Unequally loaded, a centrifuge's rotor makes its softly mounted motor sway. A microswitch beside the motor must then stop the run. Design the switch's bracket. Positions are from the motor's axis and the top of the floor hatch.

- Motor: 130 mm across, with a straight side from 24 to 105 mm height.
- Switch: 10.3 mm thick, in front of the motor, with its plunger pointing back at it, 100 mm up. The plunger stands out 2.8 mm, switches after 1.2 mm and bottoms after 2.2 mm.
- The switch's two 3.1 mm cross holes lie 4.8 mm above and 17.4 mm below the plunger, 13.1 and 2.8 mm in from the face it comes out of.
- Hatch: M4 threads 21 and 34 mm to the right, 78.2 mm forward.
- The switch must trip at 0.6 mm of sway. It must be possible to set this at assembly.
- The motor must be stopped before it can crush the switch.
- 800 a year.

To trip at 0.6 mm, the plunger has to rest on the motor already pressed by 0.6 mm. The switch's face then stands 2.2 mm from the motor. The castings and mounts will not place the motor that exactly, so the foot has two slots, 8.3 x 4.3 mm, that let the bracket slide about 2 mm either way.

The same sheet is the stop. Its upright edge reaches 1 mm past the switch's face, which leaves about 1.4 mm to the round motor. When they meet, the plunger is pressed 2.0 mm and still has 0.2 mm left.

The upright stands edge-on to the motor. It is 24 mm deep in the direction of the push and 2 mm thick, so it is far stiffer than the same strip turned flat. It is 110 mm high, to reach past the upper switch screw.

One bend makes the whole part from 2 mm DC01. The foot turns away from the switch, so its screws can be reached from above. Zinc plating suits the damp air drawn through the floor.

The model, in CadQuery:

```python
"""Imbalance bracket. Slots in its foot set the switch; its edge stops the motor before the plunger bottoms.

The origin is on top of the hatch, under the switch's face, 67.2 mm in front of the motor's axis; x points right and y back to the motor.
"""

import cadquery as cq

UP = (0, 0, 1)
LEFT = (-1, 0, 0)
SHEET = 2
MICRO_T = 10.3
MICRO_HOLES = [(4.8, -13.1), (-17.4, -2.8)]
TRIP_H = 100
TRIP_SCREWS = [(21, -11), (34, -11)]
TRIP_SWITCH = cq.Plane(origin=(0, 0, TRIP_H), xDir=UP, normal=LEFT)
BACK = MICRO_T / 2
FRONT = BACK + SHEET

# The outline of the L-shaped section, extruded to the strip's depth; the two fillets round the bend outside and inside
bracket = (
    cq.Workplane("XZ", origin=(0, -11, 0))
    .polyline([(BACK, 0), (42, 0), (42, SHEET), (FRONT, SHEET), (FRONT, TRIP_H + 10), (BACK, TRIP_H + 10)])
    .close()
    .extrude(24 / 2, both=True)
    .edges(cq.selectors.NearestToPointSelector((BACK, -11, 0)))
    .fillet(2 * SHEET)
    .edges(cq.selectors.NearestToPointSelector((FRONT, -11, SHEET)))
    .fillet(SHEET)
)

micro_holes = cq.Workplane(TRIP_SWITCH).pushPoints(MICRO_HOLES).circle(3.2 / 2).extrude(-10)
slots = cq.Workplane("XY").pushPoints(TRIP_SCREWS).slot2D(8.3, 4.3, 90).extrude(SHEET)

result = bracket.cut(micro_holes).cut(slots)
```
